Two of these blades make a drone's propeller that turns clockwise, seen from above, at up to 6,500 rpm; it lifts 34 N in hover near 2,800 rpm and 120 N at most. Each blade swings on a pivot 25 mm from the shaft, round an aluminium bush 17 mm across and 10 long with a groove 2 mm wide and 0.4 deep at mid-height, between 18 mm washers that lie on both its faces. A landing leg limits the blade to 310 mm from the shaft, rain and sun have to be borne, and 900 are needed a year.

Centrifugal pull rules the root. I expect 41 g centred 126 mm from the shaft, so 0.041 × 0.126 × 681² = 2.4 kN. Round the bush I make the eye 28 mm wide and 10 thick; the two sides share 110 mm², a mean of 22 MPa. Glass-filled nylon bears that, and 900 a year pay for a mould. The bush is moulded in, and its groove keys it.

Ten millimetres is too thick to mould solid, so the root is cored from below. A skin of about 4.3 mm and two rails of 4 mm carry the pull outward.

The blade ends 276 mm from its pivot, some 9 mm inside the limit. Its pitch falls from 16° at 70 mm to 6° at the tip, since the outer parts move faster. The chord is widest, 46.5 mm, at 100 mm, and the thickness drops to 1.4 mm at the tip. Both edges are 0.8 mm lands, which a mould can fill.

The part in build123d (millimetres):

```python
"""Propeller blade CW: the anticlockwise blade mirrored, so that the torques of a drone's propellers cancel.
The origin lies on the pivot, 25 mm from the shaft, at the root's mid-height; x points to the tip and z up."""

import functools
import math
from build123d import *

ROOT_R, ROOT_T, ROOT_END, ROOT_DRAFT = 14, 10, 15, 2
CORING_END, CORING_W, CORING_RIM, CORING_R, CORING_SKIN, CORING_SLOPE = 38, 20, 2, 1.5, 4.3, 7  # the root is cored from below
BUSH_D = 17
BUSH_GROOVE_D = 16.2
BUSH_GROOVE_W = 2
GATE_W, GATE_H = 6, 4  # a pad on the heel, where the gate is cut off
BLADE_ROWS = [  # from the pivot, leading edge, trailing edge, thickness, pitch angle, how far it is an aerofoil
    (ROOT_END, ROOT_R, -ROOT_R, ROOT_T, 0, 0), (28, 14, -14.5, 7.4, 6, 0.45), (46, 16.5, -18.5, 5, 13, 0.92),
    (70, 20, -24, 4.2, 16, 1), (100, 21, -25.5, 3.9, 15, 1), (135, 21, -24, 3.4, 12, 1), (175, 19, -21, 2.9, 9.5, 1),
    (215, 15.5, -17.5, 2.4, 7.7, 1), (245, 11.5, -14.5, 2, 6.7, 1), (264, 7.5, -12.5, 1.7, 6.3, 1), (276, 3.5, -11.5, 1.4, 6, 1)]
BLADE_EDGE, BLADE_CAMBER = 0.8, 0.03
LOW = (Align.CENTER, Align.CENTER, Align.MIN)
OVER = Rot(180, 0, 0)


def tan(degrees):
    return math.tan(math.radians(degrees))


def blade_section(x, lead, trail, thickness, pitch, foil):
    """A section that passes from the root's flat bar to a cambered aerofoil with moulded lands at both edges."""
    land, upper, lower = foil * BLADE_EDGE + (1 - foil) * thickness, [], []
    for i in range(9):
        s = (1 - math.cos(math.pi * i / 8)) / 2
        depth = land + (thickness - land) * 2.6 * math.sqrt(s) * (1 - s)
        y = lead + (trail - lead) * s
        z = y * tan(pitch) + foil * BLADE_CAMBER * (lead - trail) * (4 * s * (1 - s) - 0.7)
        lower.append((x, y, z - depth / 2))
        upper.append((x, y + land * tan(ROOT_DRAFT) * (2 * s - 1), z + depth / 2))
    steps = [(1 - math.cos(math.pi * i / 8)) / 4 + i / 16 for i in range(9)] if foil else None
    return Face(Wire([Edge.make_spline([Vector(p) for p in upper], parameters=steps), Edge.make_line(upper[-1], lower[-1]),
                      Edge.make_spline([Vector(p) for p in lower[::-1]], parameters=steps), Edge.make_line(lower[0], upper[0])]))


@functools.cache
def blade_blank():
    top = ROOT_R - ROOT_T * tan(ROOT_DRAFT)
    with BuildPart() as part:
        loft([blade_section(*row) for row in BLADE_ROWS])
        with BuildSketch(Plane.YZ):
            Polygon((-ROOT_R, -ROOT_T / 2), (ROOT_R, -ROOT_T / 2), (top, ROOT_T / 2), (-top, ROOT_T / 2), align=None)
        extrude(amount=ROOT_END)
        with BuildSketch(Plane.YZ):
            Polygon((0, -ROOT_T / 2), (ROOT_R, -ROOT_T / 2), (top, ROOT_T / 2), (0, ROOT_T / 2), align=None)
        revolve(axis=Axis.Z, revolution_arc=180)
        with BuildSketch(Plane.XY.offset(-ROOT_T / 2)):
            Rectangle(ROOT_R, GATE_W, align=(Align.MAX, Align.CENTER))
        extrude(amount=GATE_H, taper=1)
    return part.part


def root_coring():
    """Leaves a skin and two rails, which carry the eye's pull into the blade."""
    with BuildPart() as part:
        with BuildSketch(Plane.XY.offset(-ROOT_T / 2 - 1)) as plan:
            with Locations((CORING_END / 2, 0)):
                Rectangle(CORING_END, CORING_W)
            fillet(plan.vertices().group_by(Axis.X)[-1], CORING_W / 3)
            Circle(BUSH_D / 2 + CORING_RIM, mode=Mode.SUBTRACT)
            fillet([v for v in plan.vertices() if v.X < BUSH_D], CORING_R)
        extrude(amount=ROOT_T, taper=ROOT_DRAFT)
        split(bisect_by=Plane((ROOT_END, 0, ROOT_T / 2 - CORING_SKIN)).rotated((0, CORING_SLOPE, 0)), keep=Keep.BOTTOM)
        fillet(part.faces().filter_by(GeomType.PLANE).sort_by(lambda face: face.normal_at().Z)[-1].edges(), 1)
    return part.part


@functools.cache
def make_anticlockwise_blade():
    """Blades are paired by their moment about the pivot, and each pair is balanced as a finished propeller."""
    with BuildPart() as part:
        add(blade_blank())
        add(root_coring(), mode=Mode.SUBTRACT)
        Hole(BUSH_GROOVE_D / 2)
        for side in (Location(), OVER):
            with Locations(side * Pos(0, 0, BUSH_GROOVE_W / 2)):
                Cylinder(BUSH_D / 2, ROOT_T, align=LOW, mode=Mode.SUBTRACT)
    return part.part


with BuildPart() as part:
    add(mirror(make_anticlockwise_blade(), Plane.XZ, mode=Mode.PRIVATE))

result = part.part
```
